Tape for a robot's laying head must arrive straight at a pair of feed rollers. This guide leads it in. Datum: the point where the two rollers meet, x up the tape against its travel; depths are below the tape.

- Tape: carbon, 25 mm wide and 0.4 mm thick. Guide its edges from within 40 mm of the datum to at least 200 mm.
- Lower roller and its fork: keep clear up to x 25.
- Side plates: 80 mm apart, one on each side of the tape. M6 screws come through both at x 46 and 78, 11 mm deep. The plates end soon after, so the rest of the guide stands free.
- The tape must stay visible from above, and a broken end must be easy to lift out.
- Load: tape friction and own weight only.
- 30 a year.

An open groove guides the tape by its edges and leaves it visible. It is 26 mm wide, 0.5 mm more than the tape on each side, and 6.5 mm deep. Its floor lies 0.5 mm below the tape's line, so the tape is steered and hardly rubs.

The body is a sawn 6061-T6 flat bar, 80 × 30 mm. Its width is the gap between the side plates, so it also spaces them. Only the groove is milled. Four M6 threads, 12 mm deep, are tapped into the sides, two for each plate. The 30 mm of thickness leaves solid metal all round them.

The guide runs from x 33 to 223, which is 190 mm. It starts 8 mm clear of the keep-out at the lower roller. About 145 mm stands free beyond the last screws, but the bar weighs only about 1.1 kg, so two screws a side hold it easily.

The part in CadQuery (millimetres):

```python
"""Upper chute: the tape guide. The rollers meet at x = 252, y = 35; x runs up the tape, y up from it, and z across it from its middle."""

import cadquery as cq

PITCH = {3: 0.5, 4: 0.7, 5: 0.8, 6: 1, 8: 1.25, 10: 1.5, 12: 1.75, 14: 1.5, 16: 2}  # M14 is a fine thread
TAP_DRILL = {3: 2.5, 4: 3.3, 5: 4.2, 6: 5, 8: 6.8, 10: 8.5, 12: 10.2, 14: 12.5, 16: 14}

PRESS_R = 35
TRACK = 80
TAPE_WIDE = 25
CHUTE_LOW = 11
CHUTE_FLOOR = PRESS_R - 0.5
CHUTE_TOP = 41
CHUTE_GROOVE = TAPE_WIDE + 1
UPPER_CHUTE = (285, 475)
UPPER_CHUTE_SCREWS = [(298, 24), (330, 24)]


def panel(x0, x1, y0, y1, width):
    """A rectangular block, width across the tape, centred on its middle."""
    return (
        cq.Workplane("XY")
        .box(x1 - x0, y1 - y0, width, centered=(False, False, True))
        .translate((x0, y0, 0))
    )


def tapped(places, z, m, depth):
    """The cutter for tapped holes that go down from z."""
    return (
        cq.Workplane("XY", origin=(0, 0, z))
        .pushPoints(places)
        .circle(m / 2)
        .extrude(-depth)
        .pushPoints(places)
        .circle(TAP_DRILL[m] / 2)
        .extrude(-depth - 3 * PITCH[m])
    )


body = panel(*UPPER_CHUTE, CHUTE_LOW, CHUTE_TOP, TRACK)
groove = panel(*UPPER_CHUTE, CHUTE_FLOOR, CHUTE_TOP, CHUTE_GROOVE)
screws = tapped(UPPER_CHUTE_SCREWS, TRACK / 2, 6, 12)

result = body.cut(groove).cut(screws).cut(screws.mirror("XY"))
```
